Between the cross slide and the vertical slide of a small gantry we need a carrier that ties the two together squarely.

Datum: the cross slide's table centre, x right and y up. Behind the part, the table is 40 x 40 with M4 threads at x ±12, y ±14 and 3 mm pins, 5 long, at x 0, y ±14, the upper one a diamond pin. In front, the vertical slide lies flat, 40 wide, from y -5 to 163. It is put on last, with M3 screws at x ±16, y 24.5 and 124.5, and has 4 mm locating holes at x 0, y 39 and 119.

Also on the rear side:
- a scale's read head, M3 threads at x ±8, y 27
- a cable box, M3 threads at x ±15, y 45
- a chain bracket, M4 holes at x ±11, y 64, screwed from behind

If the head stalls, 134 N pushes up 81 mm ahead of the table's face. Build rate: 40 a year.

Flatness and true pin holes are what the two slides need, so this is a plain 6.35 mm plate of 6061, laser-cut, then drilled and reamed in a jig and anodised with its four pin holes plugged, since the coat would take up most of the play of the table's pins and tighten the press fit of the slide's.

It is as wide as the slides, 40 mm, and runs from the table's lower edge to y 134, which leaves 9.5 beyond the upper slide screws.

The vertical slide covers most of the front, so the screws for table, read head and cable box are countersunk there. They go in before the slide does. The chain bracket comes from behind and has threads in the plate.

The stall gives 134 x 81 = 10.9 N m. If the slide's own body helped not at all, the plate would carry it at the row near y 25, where four holes leave about 20 mm of width: 10,900 / 138 = 79 MPa, well below what 6061-T6 bears.

The vertical slide's two 4 mm pins are pressed into the plate: a round one at y 119, and at y 39 a diamond pin with its lands across the plate, since two round pins would jam at the least error in the distance of the holes. The table's pins slip into reamed 3.02 holes.

The model, in build123d:

```python
"""Carriage plate."""

from typing import NamedTuple
from build123d import *

DOWN = (0, 0, -1)
FRONT = (0, -1, 0)
PLATE = 6.35
BODY_W = 40
RAIL_PITCH = 20
TABLE_TOP = 44
TABLE_HOLES = (12, 14)
SOLE_L = 88
SLIDE_DOWEL = 4
BUFFER_L = 8
OVERRUN = SOLE_L / 2 + BUFFER_L
WALL_SCREW = 16
READER_HOLES = 8
READER_Y = 27
X_TABLE = 87
BEAM_Y = 225
BEAM_Z = 256
Z_TABLE, Z_RANGE = 338.5, (-35.5, 28.5)  # height of the vertical slide's table at its zero, and its travel from there
CARRIAGE_Y = BEAM_Y - TABLE_TOP
Z_BASE_Y = CARRIAGE_Y - PLATE
JUNCTION_Z = 301
BRACKET_SCREW_Z = 320
PITCH = {2: 0.4, 2.5: 0.45, 3: 0.5, 4: 0.7, 5: 0.8, 6: 1, 8: 1.25}
CLEARANCE = {2: 2.4, 2.5: 2.9, 3: 3.4, 4: 4.5, 5: 5.5, 6: 6.6}
TIGHT = 0.02  # holes for pressed dowels are reamed so much under, and those that slip over them so much over


class Holes(NamedTuple):
    """Like holes that start at spots and run one way."""

    spots: list
    along: tuple
    d: float
    depth: float
    through: bool = True
    tap: float = 0
    pitch: float = 0
    thread: float = 0
    ream: bool = False
    sink: float = 0
    seat: float = 0
    seat_depth: float = 0


def countersunk(spots, along, size, thick):
    return Holes(spots, along, CLEARANCE[size], thick, sink=2.24 * size)


def tapped(spots, along, size, thick, pitch=None):
    pitch = pitch or PITCH[size]
    return Holes(spots, along, round(size - pitch + 0.001, 1), thick, tap=size, pitch=pitch, thread=thick)


def reamed(spots, along, d, depth, through=True):
    return Holes(spots, along, d, depth, through, ream=True, sink=d + 0.6)


def drill(table):
    """Cuts a table of holes into the part that is being built."""
    for h in table.values():
        r = (h.tap or h.d) / 2
        rim = [(h.seat / 2, 0), (h.seat / 2, h.seat_depth), (r, h.seat_depth)] if h.seat else [(h.sink / 2, 0), (r, h.sink / 2 - r)] if h.sink else [(r, 0)]
        wall = [(r, h.thread), (h.d / 2, h.thread), (h.d / 2, h.depth)] if h.tap and h.thread < h.depth else [(r, h.depth)]
        point = (0, h.depth + (0 if h.through else 0.3 * h.d))
        tool = Solid.revolve(Face(Wire.make_polygon([(a, 0, b) for a, b in [(0, 0), *rim, *wall, point]])), 360, Axis.Z)
        with Locations(*[Plane(spot, z_dir=h.along) for spot in h.spots]):
            add(tool, mode=Mode.SUBTRACT)


def grid(xs, ys, zs):
    """Every point with one of these x, y and z."""
    xs, ys, zs = (v if isinstance(v, (tuple, list)) else [v] for v in (xs, ys, zs))
    return [(x, y, z) for x in xs for y in ys for z in zs]


def both(half):
    return (-half, half)


def span(xs, ys, r=0, mode=Mode.ADD):
    """A rectangle between these limits, in the open sketch."""
    with Locations((sum(xs) / 2, sum(ys) / 2)):
        w, h = abs(xs[1] - xs[0]), abs(ys[1] - ys[0])
        RectangleRounded(w, h, r, mode=mode) if r else Rectangle(w, h, mode=mode)


def facing(x, y, z):
    """A place whose x runs right, y up and z toward the front."""
    return Pos(x, y, z) * Rot(90, 0, 0)


def pointing(at, way, x_dir=None):
    return Plane(at, x_dir=x_dir, z_dir=way).location


class Slide(NamedTuple):
    """One linear unit: its place, stroke, where its table stands, and its mounting holes."""

    frame: Location
    stroke: float
    table: float
    mounts: tuple

    @property
    def length(self):
        return self.stroke + 2 * OVERRUN

    @property
    def rail_holes(self):
        side = int((self.length - 24) // (2 * RAIL_PITCH))
        return [self.length / 2 + k * RAIL_PITCH for k in range(-side, side + 1)]

    @property
    def dowels(self):
        return grid((self.rail_holes[1], self.rail_holes[-2]), 0, 0)


def slide(table_at, along, up, travel, ahead, mounts):
    table = OVERRUN + ahead
    return Slide(pointing(Vector(table_at) - Vector(along) * table, up, along), travel[1] - travel[0], table, mounts)


Z_SLIDE = slide((X_TABLE, Z_BASE_Y, Z_TABLE), DOWN, FRONT, Z_RANGE, Z_RANGE[1], (38.5, 138.5))


def at(frame, point):
    """A point of a frame, in the product."""
    return (frame * Pos(point)).position


def seen_from(frame, points):
    """Points of the product, in a frame."""
    return [tuple(round(v, 4) for v in at(frame.inverse(), p)) for p in points]


def mount_spots(s):
    return [at(s.frame, p) for p in grid(s.mounts, both(WALL_SCREW), 0)]


def dowel_spots(s):
    return [at(s.frame, p) for p in s.dowels]


def table_fixing(across):
    """A plate's screws and dowels on a slide's table; across says that the slide runs along the plate's y."""
    a, b = TABLE_HOLES[::-1] if across else TABLE_HOLES
    dowels = grid(both(a), 0, PLATE) if across else grid(0, both(b), PLATE)
    return {"table": countersunk(grid(both(a), both(b), PLATE), DOWN, 4, PLATE), "dowels": reamed(dowels, DOWN, 3 + TIGHT, PLATE)}


CARRIAGE_FRAME = facing(X_TABLE, CARRIAGE_Y, BEAM_Z)
JUNCTION_SCREW, BRACKET_SCREW = 15, 11
CARRIAGE_PLATE_HOLES = {
    **table_fixing(False),
    "slide": tapped(seen_from(CARRIAGE_FRAME, mount_spots(Z_SLIDE)), DOWN, 3, PLATE),
    "slide dowels": reamed(seen_from(CARRIAGE_FRAME, dowel_spots(Z_SLIDE)), DOWN, SLIDE_DOWEL - TIGHT, PLATE),
    "reader": countersunk(grid(both(READER_HOLES), READER_Y, PLATE), DOWN, 3, PLATE),
    "junction": countersunk(grid(both(JUNCTION_SCREW), JUNCTION_Z - BEAM_Z, PLATE), DOWN, 3, PLATE),
    "bracket": tapped(grid(both(BRACKET_SCREW), BRACKET_SCREW_Z - BEAM_Z, PLATE), DOWN, 4, PLATE),
}
holes = CARRIAGE_PLATE_HOLES

with BuildPart() as plate:
    with BuildSketch():
        span(both(BODY_W / 2), (-BODY_W / 2, 134), 2)
    extrude(amount=PLATE)
    drill(holes)

result = plate.part
```
